Two lift bars raise empty pallets in a palletizer, each on its own air cylinder. Both cylinders share one valve, so one can run ahead of the other. Each bar has two guide rods hanging down. We want a part that links the foot of a rod on one bar to the matching rod on the other, so the bars rise together.

The rods are 20 mm in diameter and upright, 476.25 mm apart, with M10 threads 20 mm deep in their lower ends. They run in bushes that keep them upright, 40 mm long and with 0.08 mm of play. At the bottom of the stroke the rod ends are 54 mm above the floor and 376 mm below the bushes, and the part moves with them through 320 mm. Two such parts work side by side.

The cylinders' forces may differ by 300 N. Card dust collects on the floor below. We make 60 a year.

Only 54 mm is left under the rods, so the tie is a flat lying on its side: S235, 50 x 10 mm, sawn to 520 mm. With the screw heads below it, about 37 mm stays clear of the floor.

The screws clamp both its ends square to the rods. Between rigid rods one tie would resist about 97 N for each millimetre that one bar leads. But the rods bend too: at the bottom of the stroke, with 376 mm of them free below the bushes, about 28 N is left, and at the top, with 56 mm free, about 71 N. Even if the two ties had to carry the whole 300 N, half each, a bar would lead by about 5.4 mm at the bottom and 2.1 mm at the top, and the play in the bushes adds about 1 mm. That tilts a pallet by less than 1 degree. The stress beside a screw hole would be about 55 MPa.

Two 11 mm holes, 476.25 mm apart, are drilled in a jig. The clearance on the M10 screws lets the rods find their own spacing in their bushes before the screws are tightened. About 22 mm of flat remains beyond each hole's centre.

CAD program (CadQuery, mm):

```python
"""Lift tie. It is drawn along z, with the origin in its middle; in the machine it lies level, with +y up."""

import cadquery as cq

SIDES = (-1, 1)
CLEAR = {10: 11}  # ISO 273
CHAIN_10B_PITCH = 15.875  # ISO 606
ROLLER_PITCH = 7.5 * CHAIN_10B_PITCH
LIFT_X = 2 * ROLLER_PITCH
LIFT_TIE_W, LIFT_TIE_H = 50, 10

LIFT_TIE_HOLES = [(s * LIFT_X, 0) for s in SIDES]

tie = (
    cq.Workplane("XY")
    .box(LIFT_TIE_W, LIFT_TIE_H, 2 * (round(LIFT_X) + 22))
    .copyWorkplane(cq.Workplane("ZX", origin=(0, LIFT_TIE_H / 2, 0)))
    .pushPoints(LIFT_TIE_HOLES)
    .hole(CLEAR[10])
)

result = tie
```
